This panel closes the rear of a sprue picker's sheet-metal cover and carries every outside connection; 300 a year. Heights count from the base plate's underside and depths from the panel's outer face: the cover is 337 mm wide inside, 160.5 mm high, with 43.5 mm shoulder radii, and its M4 screws come in 14 mm deep, at 67 mm height on both sides and 90 mm either side of centre on top, while the floor lies at 12 mm and takes M5 screws 32 mm deep, 80 mm either side of centre. It must hold an M32 conduit gland, three M16 air bulkheads, a 22 mm stop button, an M16 socket with flats 15 mm apart, an M20 socket with flats 19 mm apart, a 48 × 28 mm mains inlet with M3 screws 40 mm apart, a filter on M4 screws 54 mm apart and an M4 earth stud, against pulled hoses and a struck button.

One laser-cut blank of 2 mm DC01 can hold all the cut-outs, and four bent flanges make it stiff and give it its fixings. No tool has to be made for it.

- The bottom flange is 300 mm wide and 40 mm deep, and is screwed to the floor.
- The top and side flanges are 24 mm deep and take M4 clinch nuts for the cover, so nobody has to hold a nut inside.
- The panel is 336.6 mm wide, 0.2 mm clear of the cover on each side, with matching 43.5 mm shoulders.
- Notches beside each flange relieve the bends.

The two socket holes have flats, so the sockets cannot turn when a plug's ring is tightened. Clinch nuts also hold the filter and the mains inlet, which therefore unscrew from outside. Holes for clinch nuts and stud are drilled after bending.

The model, in CadQuery:

```python
"""Rear panel. Closes the cover's rear end and carries the connections. x = 0 is its outer face."""

import cadquery as cq

SIDES = (-1, 1)  # near and far
SCREWS = {2.5: (0.45, 2.9, 5, 4.5, 2), 3: (0.5, 3.4, 6.5, 5.5, 2.5), 4: (0.7, 4.5, 7.5, 7, 3), 5: (0.8, 5.5, 9.5, 8.5, 4),
          6: (1, 6.6, 11, 10, 5), 8: (1.25, 9, 14, 13, 6), 10: (1.5, 11, 17.5, 16, 8)}
CLINCH = {3: (4.2, 6.3, 1.5), 4: (5.4, 7.9, 2)}  # self-clinching nuts: hole, body, height
BASE_T = 10
REAR = -528  # rear end of base and chassis
COVER_HALF = 170
COVER_TOP = 162
COVER_R = 45
COVER_T = 1.5
SHEET_T = 2
CHASSIS_HALF, CHASSIS_TOP = COVER_HALF - COVER_T - 0.2, COVER_TOP - COVER_T - 0.2
FLOOR = BASE_T + SHEET_T
FLANGE = 24
PANEL_SCREW_X, PANEL_SIDE_Z, PANEL_TOP_Y = -514, 67, 90
PANEL_FOOT = 40
PANEL_FEET = [(REAR + PANEL_FOOT - 8, s * 80) for s in SIDES]
PANEL_EARTH = (90, 28)
GLAND_Y = -133
GLAND_Z = 56
GLAND_THREAD = 32
BULKHEAD_AT, STOP_AT, FILTER_AT, INLET_AT = (-85, 88), (-30, 120), (30, 80), (122, 72)  # y, z on the rear panel
EXHAUSTS_AT = [(-21, 28), (-21, 56)]  # of dump valve and manifold
PENDANT_AT, PRESS_AT = (76, 132), (114, 122)
PENDANT_SOCKET, PRESS_SOCKET = (16, 15, 16, 8), (20, 19, 23, 20)  # GX16 and M23: thread, its flats, nose diameter and length
FILTER_PITCH, INLET_CUT, INLET_PITCH = 54, (48, 28), 40

half, top, bend, corner = CHASSIS_HALF, CHASSIS_TOP, 2 * SHEET_T, COVER_R - COVER_T
foot, roof, side = 150, PANEL_TOP_Y + 20, (PANEL_SIDE_Z - 18, PANEL_SIDE_Z + 18)


def block(y, z):
    """A block as thick as the sheet, between two values of y and of z."""
    return (
        cq.Workplane("YZ")
        .center(sum(y) / 2, sum(z) / 2)
        .rect(abs(y[1] - y[0]), abs(z[1] - z[0]))
        .extrude(SHEET_T)
    )


def flange(middle, out, length, leg):
    """A square bend whose outer corner is centred on middle; the leg rises along x."""
    normal = cq.Vector(*out).cross(cq.Vector(1, 0, 0))
    return (
        cq.Workplane(cq.Plane(origin=middle, xDir=out, normal=normal))
        .moveTo(-bend - 1, 0)
        .lineTo(-bend, 0)
        .tangentArcPoint((0, bend), relative=False)
        .lineTo(0, leg)
        .lineTo(-SHEET_T, leg)
        .lineTo(-SHEET_T, bend)
        .tangentArcPoint((-bend, SHEET_T), relative=False)
        .lineTo(-bend - 1, SHEET_T)
        .close()
        .extrude(length / 2, both=True)
    )


def drill(places, d):
    """Holes through the panel at places (y, z)."""
    return cq.Workplane("YZ").pushPoints(places).circle(d / 2).extrude(SHEET_T)


part = block((-half, half), (FLOOR + 0.5, top))
part = part.edges("|X").edges("<Z").fillet(3)
part = part.edges("|X").edges(">Z").fillet(corner)

# bend reliefs
part = part.cut(block((-foot - 3, foot + 3), (FLOOR, FLOOR + bend + 1)))
part = part.cut(block((-roof - 3, roof + 3), (top - bend - 1, top)))
for s in SIDES:
    part = part.cut(block((s * (half - bend - 1), s * half), (side[0] - 3, side[1] + 3)))

part = part.union(flange((0, 0, FLOOR), (0, 0, -1), 2 * foot, PANEL_FOOT))
part = part.union(flange((0, 0, top), (0, 0, 1), 2 * roof, FLANGE))
for s in SIDES:
    part = part.union(flange((0, s * half, PANEL_SIDE_Z), (0, s, 0), side[1] - side[0], FLANGE))

# screw holes in the flanges
screw_x = PANEL_SCREW_X - REAR
part = part.cut(
    cq.Workplane("XZ").center(screw_x, PANEL_SIDE_Z).circle(CLINCH[4][0] / 2).extrude(half + 1, both=True)
)
part = part.cut(
    cq.Workplane("XY", origin=(0, 0, top - SHEET_T))
    .pushPoints([(screw_x, s * PANEL_TOP_Y) for s in SIDES])
    .circle(CLINCH[4][0] / 2)
    .extrude(SHEET_T)
)
part = part.cut(
    cq.Workplane("XY", origin=(0, 0, FLOOR))
    .pushPoints([(x - REAR, y) for x, y in PANEL_FEET])
    .circle(SCREWS[5][1] / 2)
    .extrude(SHEET_T)
)

part = part.cut(drill([(FILTER_AT[0] + s * FILTER_PITCH / 2, FILTER_AT[1] + 25) for s in SIDES], CLINCH[4][0]))
part = part.cut(drill([(INLET_AT[0], INLET_AT[1] + s * INLET_PITCH / 2) for s in SIDES], CLINCH[3][0]))
for at, d in [((GLAND_Y, GLAND_Z), GLAND_THREAD + 0.5), (BULKHEAD_AT, 16.3), (STOP_AT, 22.3), (PANEL_EARTH, 4), *[(at, 16.3) for at in EXHAUSTS_AT]]:
    part = part.cut(drill([at], d))

# two flats keep each socket from turning
for at, (thread, flats, *_) in ((PENDANT_AT, PENDANT_SOCKET), (PRESS_AT, PRESS_SOCKET)):
    between_flats = cq.Workplane("YZ").center(*at).rect(flats + 0.3, 2 * thread).extrude(SHEET_T)
    part = part.cut(drill([at], thread + 0.3).intersect(between_flats))

# IEC 60320 C14 module
part = part.cut(
    cq.Workplane("YZ").center(*INLET_AT).rect(*INLET_CUT).extrude(SHEET_T).edges("|X").fillet(1.5)
)

result = part
```
